- What it does: shuts a strong magnet, 6 x 2 mm, into a small cup that swings under water in a child's toy. The magnet must never get out, nor water in.
- Datum: the cup's rim and axis.
- Cup, ABS: 9.15 mm outside at the rim; pocket 6.2 mm, flared to 6.5 at the rim.
- The magnet's top lies 0.7 mm below the rim and must not be pressed.
- At the top of its swing, tilted 15 degrees, the cup's end enters a 12.4 mm hole.
- The cup is lifted by a spare torque of only about 0.06 mN m at 15 mm from its hinge, so weight in water counts.
- Two per toy, 400,000 a year.

Weight and a permanent seal settle the material. ABS is nearly as light as water, so the cap costs the lift almost nothing, and it welds ultrasonically to a cup of the same plastic.

The cap is a disc 9.1 mm across and 1 mm thick, just inside the cup's edge. Between that edge and the pocket's flare lies a ring 1.3 mm wide for the weld, all the way round. A flat ring melts unevenly and can leak or let go, so the cap has a pointed ridge on it to start the melt, 0.25 mm high and 0.5 mm wide at its foot, in an unbroken circle 7.8 mm across. With the cap standing on that ridge, the spigot still reaches 0.15 mm into the pocket. A spigot, 6.1 mm at its root and 0.4 mm high, centres the disc before welding. Its steep taper finds the pocket by itself.

The spigot ends 0.3 mm above the magnet, so the weld closes on the rim and never on the magnet. The piece is injection moulded, gated on the edge, where a small stub does no harm in the 12.4 mm hole.

CAD program (build123d, mm):

```python
"""Magnet cap. Its land lies on z = 0; the spigot centres it in the cup and stays clear of the magnet."""

import math
from build123d import *

RIB_DRAFT = 0.6
PLAY = 0.2
MAGNET_D = 6
CAP_D, CAP_T, CAP_SPIGOT_H = 9.1, 1, 0.4  # it is welded on the cup's rim, on a land 1.3 wide
RIDGE_D, RIDGE_W, RIDGE_H = 7.8, 0.5, 0.25  # unbroken round the middle of the land: it starts the weld and melts away
UP = (Align.CENTER, Align.CENTER, Align.MIN)


def tan(a):
    return math.tan(math.radians(a))


def peg(d, root, tip, at=(0, 0), draft=RIB_DRAFT):
    """A round post or core pin, d across at the height of its root, with draft toward its tip."""
    plane = Plane((*at, root), x_dir=(1, 0, 0), z_dir=(0, 0, math.copysign(1, tip - root)))
    return Solid.make_cone(d / 2, d / 2 - abs(tip - root) * tan(draft), abs(tip - root), plane)


with BuildPart() as cap:
    Cylinder(CAP_D / 2, CAP_T, align=UP)
    add(peg(MAGNET_D + PLAY / 2, 0, -CAP_SPIGOT_H, draft=20))
    with BuildSketch(Plane.XZ):  # the weld's ridge
        Polygon(((RIDGE_D - RIDGE_W) / 2, 0), (RIDGE_D / 2, -RIDGE_H), ((RIDGE_D + RIDGE_W) / 2, 0), align=None)
    revolve(axis=Axis.Z)

result = cap.part
```
